Each wheel of a small robot car has ten free-turning rollers with rubber treads. This part lies between the tread and the fixed axle.
- Axle: a smooth stainless sleeve, 3 mm across, clamped between two flat tabs 33.4 mm apart. The tabs also take the roller's end thrust, 17 N.
- Tread: rubber moulded onto this part, 31.2 mm long, with outside radii of 6.8 mm in the middle and 5 mm at its ends. It must not creep along, and needs at least 1.4 mm of rubber everywhere.
- Load: 29 N across the axle. Up to 3,000 rpm under load, but each roller carries load for only about a tenth of the time.
- No lubrication, indoor dust.
- 60,000 a year, so as few pieces per roller as possible.

To keep the piece count down, the core is its own bearing. PA6 runs dry on smooth steel, stands the heat of curing rubber and moulds cheaply at 60,000 a year.

The bore is 3.2 mm, straight for 6 mm in the middle, where 29 N at the roller's middle gives 29 / (3 × 6) = 1.6 MPa. Near the roller's end the core tips and the pressure is higher, so wear has to be tested. Beyond that land it opens at 0.6 degrees, so the two mould pins draw out. The mouths have a 0.3 mm chamfer.

A length of 32.9 mm leaves 0.25 mm of play at each tab, and the plain ends serve as thrust faces. They stand 0.85 mm beyond the rubber.

Outside it is 7 mm across at the ends, which leaves 1.5 mm of rubber there, and thickens by the same draft towards the middle. A collar 8.6 mm across and 2 wide holds the tread lengthwise. The mould parts at the collar, where the gate also lies, so its marks end up under the rubber.

The model, in build123d:

```python
"""Roller core."""

import math
from build123d import *

CUT = Mode.SUBTRACT
EDGE = 0.3  # broken edges and lead-ins
CORE_D, CORE_L, CORE_BORE, CORE_LAND = 7, 32.9, 3.2, 6  # the moulded core is the roller's plain bearing, and its ends are the thrust faces
CORE_COLLAR = (8.6, 2)  # round its middle; the tread is moulded on and keyed by it
DRAFT = 0.6


def core_body():
    """The roller core without its bore; it is drafted from its middle"""
    half, (collar_d, collar_w) = CORE_L / 2, CORE_COLLAR
    root = CORE_D / 2 + (half - collar_w / 2) * math.tan(math.radians(DRAFT))
    with BuildPart(mode=Mode.PRIVATE) as body:
        with BuildSketch(Plane.XZ):
            Polygon((0, 0), (collar_d / 2, 0), (collar_d / 2, collar_w / 2), (root, collar_w / 2), (CORE_D / 2, half), (0, half), align=None)
            mirror(about=Plane.XZ)
        revolve(axis=Axis.Z)
    return body.part


def core_bore(z):
    """The drafted bore's radius that far from the roller's middle; it holds only from the land's end outward."""
    return CORE_BORE / 2 + (z - CORE_LAND / 2) * math.tan(math.radians(DRAFT))


half = CORE_L / 2
with BuildPart() as core:
    add(core_body())
    with BuildSketch(Plane.XZ):
        Polygon((0, 0), (CORE_BORE / 2, 0), (CORE_BORE / 2, CORE_LAND / 2), (core_bore(half - EDGE), half - EDGE), (core_bore(half) + EDGE, half), (0, half), align=None)
        mirror(about=Plane.XZ)
    revolve(axis=Axis.Z, mode=CUT)

result = core.part
```
